Design the ring that fills the space at each end of a transformer's inner winding and passes the clamping force into it.

- Datum: the coil's axis. The winding is 76 × 150 mm inside (corners 5 mm) and 104 × 178 mm outside (corners 19 mm), in four layers.
- It is 205.2 mm high, centred in a coil of 226 mm. One design serves both ends.
- Supports above and below the coil bear from 36.5 to 76.5 mm to each side of the axis, over at least the middle 140 mm of depth. They press the coil together, also during a 1.45 kA output short circuit.
- Two leads, each 20 mm wide, leave the lower end at the middle of the front: one on the winding's inner face, one on its outer face. Their weld beads need 4.5 mm all round.
- 10 kV impulse to the earthed core; 220 °C.
- 2,400 a year, two for each of three coils.

The collar continues the winding's own section, 14 mm thick, for the 10.4 mm that remain at each end. It is aramid board strip, wound in beside each of the four layers. Each end turn thus has a shoulder against it and cannot slide outward, and the board bears 220 °C.

The supports touch only the sides, where the ring is left whole. They bear there on 2 × 14 × 140 = 3,900 mm².

The leads leave at the front, clear of the supports, so the openings for them cost no bearing area. Each opening is 20 + 2 × 4.5 = 29 mm wide and 4.5 mm deep, one from the inner face and one from the outer. Between them 5 mm of board still stands under the end turns. The upper collar has the same openings, though no lead passes there, which keeps it to one design.

CAD program (FreeCAD, mm):

```python
"""Secondary collar."""

import FreeCAD as App
import Part
from FreeCAD import Vector

CORNER_R = 3
LEG_W = 70
STACK = 110
WINDOW_H = 250
TURN_PITCH = 7.6
HALF_LAYER, BREAK_H = 12, 3 * TURN_PITCH  # the outer winding sets the height of both: turns on each side of the break in its last layer, and the height of that break
BLOCK_T = 12
COIL_H = WINDOW_H - 2 * BLOCK_T
WINDING_H = 2 * HALF_LAYER * TURN_PITCH + BREAK_H
END_COLLAR = (COIL_H - WINDING_H) / 2
WEDGE_GAP = 8
TUBE_T = 2
SECONDARY_BUILD = 14
DUCT = 10  # at front and rear only; in the windows the layers lie on each other


def over(outline, build, duct=0):
    """The outline (half width, half depth, corner radius) after winding on a build and laying in a duct."""
    return outline[0] + build, outline[1] + build + duct, outline[2] + build


TUBE_IN = (LEG_W / 2 + 1, STACK / 2 + WEDGE_GAP, 3)
TUBE_OUT = over(TUBE_IN, TUBE_T)
SECONDARY_IN = over(TUBE_OUT, 0, DUCT)
SECONDARY_OUT = over(SECONDARY_IN, SECONDARY_BUILD)
BEAD_ROOM = 4.5  # beside the weld of a lead
BAR_W = 20


def rounded_block(outline, height, y=0):
    """Block with rounded upright edges, centred on (0, y, 0)."""
    half_w, half_d, radius = outline
    block = Part.makeBox(2 * half_w, 2 * half_d, height, Vector(-half_w, y - half_d, -height / 2))
    upright = [e for e in block.Edges if e.BoundBox.ZLength > height / 2]
    return block.makeFillet(radius, upright)


def band(inner, outer, height):
    """Coil layer between two outlines."""
    return rounded_block(outer, height).cut(rounded_block(inner, height))


def make_secondary_collar():
    collar = band(SECONDARY_IN, SECONDARY_OUT, END_COLLAR)
    # room for the welds of star lead and line lead
    room = (BAR_W / 2 + BEAD_ROOM, BEAD_ROOM, CORNER_R)
    for y in (-SECONDARY_IN[1], -SECONDARY_OUT[1]):
        collar = collar.cut(rounded_block(room, END_COLLAR, y))
    return collar.removeSplitter()


result = make_secondary_collar()
Part.show(result)
```
